This is the lid of a stacking laboratory module's cabinet. Measure from the bench under the middle of the front: x right, y back, z up.

Another two modules may stand on it with 300 N. They rest near x ±140, at y 85 and y 418, and need two domes 12 across and 2 high at the rear pair. The cover fills y 8 to 430, and its finished top is at z 140. A steel case below, from y 75 to 427 and 310 wide, has its upper face at z 137.5 and can take the load.

Side panels reach up to z 123.5 at x ±162.7. Their hooks come in at y 70 and 400, z 115, 9 high, catching at x ±160.1. At the front, the cover carries a name plate 72 wide and 1 thick at x -112, and lets an 11 x 4 light pipe through at x 143.5, z 133.5.

Drips from above fall into a funnel of 22 diameter at (35, 29), which must lie mostly open to the sky. It hangs from one 2.9 tapping screw at (26.8, 49.4), its lug at z 124.5. We need 1,500 a year, flame-retardant and wipeable.

The steel case can carry the stack, so the cover only has to pass the load on. I make it 2.5 mm thick, from z 140 down to 137.5, so that it lies flat on the case. PC-ABS V0, injection moulded, gives flame resistance, a clean face and lugs that can flex.

The domes are caps of a sphere of 10 mm radius, standing 2 mm proud, which makes them 12 mm across. The front edge has an arched recess of 70 mm radius about (0, -24). The funnel's rim reaches 74.6 mm from that centre, so its mouth lies mostly in the open and its rear edge tucks under the cover.

Side walls run down to z 124.5 with 1° of draft. Four lugs, 16 mm wide and 2.1 mm thick, hang 19 mm lower and have windows 9.2 mm high for the hooks. A 7 mm boss with a 2.4 mm hole, 10 mm deep, takes the funnel's screw. The name plate gets a shallow seat in the front face, and the light pipe 0.1 mm of play all round. Slides form the side openings.

The part in CadQuery (millimetres):

```python
"""Top cover."""

import cadquery as cq
from math import cos, radians, sin

WIDTH = 345
HEIGHT = 140
HALF = WIDTH / 2
WALL, DRAFT = 2.5, 1
INNER_R = WALL / 2
SHELL_X = 162.5
SHELL_Y = (8, 430)
SHELL_H = 15.5
TOP_Z = HEIGHT - SHELL_H
ARCH_R, ARCH_Y = 70, -24
DOME_X, DOME_Y, DOME_R, DOME_H = 140, 418, 10, 2
LUG_X, LUG_W, LUG_H = (160.2, 162.3), 16, 19
HOOKS, HOOK_Z, HOOK_W, HOOK_TIP, HOOK_NECK = ((70, -1), (400, 1)), 115, 9, 157, 0.3  # y and side of each barb
PRY_Y = (49, 58)
NAME_X, NAME_W, NAME_T = -112, 72, 1
STATUS_X = 143.5
STATUS_Z = 133.5
STATUS_W = 11
STATUS_H = 4
PAN_Y = 11
FUNNEL = (35, 29, 109)
FUNNEL_TURN = 22
FUNNEL_LUG = 22
CASE_X = 155
CASE_Z = (6, HEIGHT - WALL)


def polar(start, length, angle):
    return start[0] + length * cos(radians(angle)), start[1] + length * sin(radians(angle))


def about(middle, size):
    return middle - size / 2, middle + size / 2


FUNNEL_SCREW = polar(FUNNEL, FUNNEL_LUG, 90 + FUNNEL_TURN)


def block(x, y, z):
    (x0, x1), (y0, y1), (z0, z1) = sorted(x), sorted(y), sorted(z)
    return cq.Workplane("XY", origin=(x0, y0, z0)).box(x1 - x0, y1 - y0, z1 - z0, centered=False)


def shell_plan(inset):
    return (
        cq.Sketch()
        .push([(0, sum(SHELL_Y) / 2)])
        .rect(2 * (SHELL_X - inset), SHELL_Y[1] - SHELL_Y[0] - 2 * inset)
        .reset()
        .push([(0, ARCH_Y)])
        .circle(ARCH_R + inset, mode="s")
        .reset()
        .vertices()
        .fillet(1.5)
        .reset()
    )


def hollow():
    """The inside of a moulding, its floor rounded into its walls."""
    return (
        cq.Workplane("XY", origin=(0, 0, TOP_Z))
        .placeSketch(shell_plan(WALL))
        .extrude(SHELL_H - WALL, taper=DRAFT)
        .faces(">Z")
        .edges()
        .fillet(INNER_R)
    )


def shell():
    """A tray with an arched recess and four lugs for the side panels' hooks."""
    tray = (
        cq.Workplane("XY", origin=(0, 0, TOP_Z))
        .placeSketch(shell_plan(0))
        .extrude(SHELL_H, taper=DRAFT)
        .faces(">Z")
        .edges()
        .fillet(0.8)
        .cut(hollow())
    )
    for hand in (-1, 1):
        for y, barb in HOOKS:
            lug = (
                cq.Workplane("XY")
                .center(hand * sum(LUG_X) / 2, y)
                .rect(LUG_X[1] - LUG_X[0], LUG_W)
                .extrude(LUG_H, taper=0.6)
                .mirror("XY")
                .translate((0, 0, TOP_Z))
            )
            window = block(
                (hand * HOOK_TIP, hand * WIDTH),
                (y + barb * (HOOK_NECK + 0.1), y - barb * 2),
                about(HOOK_Z, HOOK_W + 0.2),
            )
            tray = tray.union(lug).cut(window)
    return tray


def dome():
    cap = cq.Workplane("XY", origin=(0, 0, DOME_R - DOME_H)).box(
        3 * DOME_R, 3 * DOME_R, 2 * DOME_R, centered=(True, True, False)
    )
    return cq.Workplane("XY").sphere(DOME_R).intersect(cap)


top = shell()
for x in (-DOME_X, DOME_X):
    top = top.union(dome().translate((x, DOME_Y, HEIGHT + DOME_H - DOME_R)))

name_recess = (
    block(about(0, NAME_W + 0.6), (-1, NAME_T), (-1, SHELL_H + 1))
    .rotate((0, 0, 0), (1, 0, 0), -DRAFT)
    .translate((NAME_X, SHELL_Y[0], TOP_Z))
)
status_window = (
    cq.Workplane("XZ", origin=(STATUS_X, PAN_Y, STATUS_Z))
    .rect(STATUS_W + 0.2, STATUS_H + 0.2)
    .extrude(40)
)
top = top.cut(name_recess).cut(status_window)

for hand in (-1, 1):
    top = top.cut(block((hand * CASE_X, hand * HALF), PRY_Y, (TOP_Z, TOP_Z + 1.2)))

# funnel boss
boss = (
    cq.Workplane("XY")
    .center(*FUNNEL_SCREW)
    .circle(7 / 2)
    .extrude(SHELL_H - WALL, taper=DRAFT)
    .mirror("XY")
    .translate((0, 0, CASE_Z[1]))
)
screw_hole = (
    cq.Workplane("XY", origin=(*FUNNEL_SCREW, TOP_Z))
    .circle(2.4 / 2)
    .extrude(10, taper=0.5)
)
top = top.union(boss).cut(screw_hole)

result = top
```
